One pivot screw is to serve nine places in the car, so please make it fit them all:

- four kingpins: a carrier lug 3.0 mm thick, with 0.15 mm under it, turns on the screw. The thread goes into a tapped M3 hole, 3.9 mm deep, which opens into the bore where the axle turns, 4.3 mm below the seat;
- two steering cranks, 3.0 mm thick, on glass-filled plastic posts with a 3.2 mm hole and an M3 nut that starts 1.5 mm below the seat and is 2.4 mm thick;
- two more crank joints, on a tapped 2 mm link backed by a 1.5 mm nut;
- one switch rotor with its washer, 3.1 mm together, on a post like the cranks'.

The turning parts have 4.15 mm bores, the washer 4.3. They must stay free when the screw is tight. The kingpins are loaded worst: 72 N sideways, 1.65 mm above the seat, in a landing. Mud and water reach most of them. Total 180,000 a year.

The thickest stack is 3.15 mm, the lug with its gap. A shoulder 3.3 mm long therefore leaves every joint free when the screw is tight. On the three plastic posts it bears only on a ring of 4.5 mm², between the 3.2 mm hole and its own 4 mm, and a hard pull would sink it in. Tighten those to 0.1 N m, which presses with about 170 N or 37 MPa, and let thread lock keep the nut. Its 4 mm diameter runs in the 4.15 mm bores with 0.15 mm of play.

From the shoulder to its tip the M3 end is 4 mm long. That fills the nut under a crank post, whose far side lies 3.9 mm down, and in the kingpin's open hole its tip stays 0.3 mm clear of the axle.

Between thread and shoulder is a relief of 2.4 mm, so that the shoulder seats flat. This is also the weakest section. If the seat gives no help, the screw is held only where the thread begins, 0.5 mm lower, and 72 N x 2.15 mm bends the relief to about 114 MPa. Hardened 23MnB4 steel carries that easily.

At 180,000 a year the screw is headed from wire and thread-rolled, with no cutting. The head is 5.6 mm across and 2 mm high, with a 2 mm hexagon socket 1.5 mm deep. A black finish completes it.

The part in FreeCAD (millimetres):

```python
"""Shoulder screw."""

import FreeCAD as App
import Part
from FreeCAD import Vector
from math import cos, pi, sin

SHOULDER = 3.3
SHOULDER_THREAD = 4

KEY, KEY_DEPTH = 2, 1.5

HEAD = 2
top = SHOULDER + HEAD

thread = Part.makeCylinder(3 / 2, SHOULDER_THREAD - 0.5, Vector(0, 0, -SHOULDER_THREAD))
neck = Part.makeCylinder(2.4 / 2, 0.5, Vector(0, 0, -0.5))
shoulder = Part.makeCylinder(4 / 2, SHOULDER)
head = Part.makeCylinder(5.6 / 2, HEAD, Vector(0, 0, SHOULDER))

# Hex socket, KEY across flats
radius = KEY / cos(pi / 6) / 2
points = [
    Vector(radius * cos(i * pi / 3), radius * sin(i * pi / 3), top - KEY_DEPTH)
    for i in range(6)
]
hexagon = Part.Face(Part.makePolygon(points + [points[0]]))
socket = hexagon.extrude(Vector(0, 0, KEY_DEPTH))

result = thread.multiFuse([neck, shoulder, head]).cut(socket).removeSplitter()
Part.show(result)
```
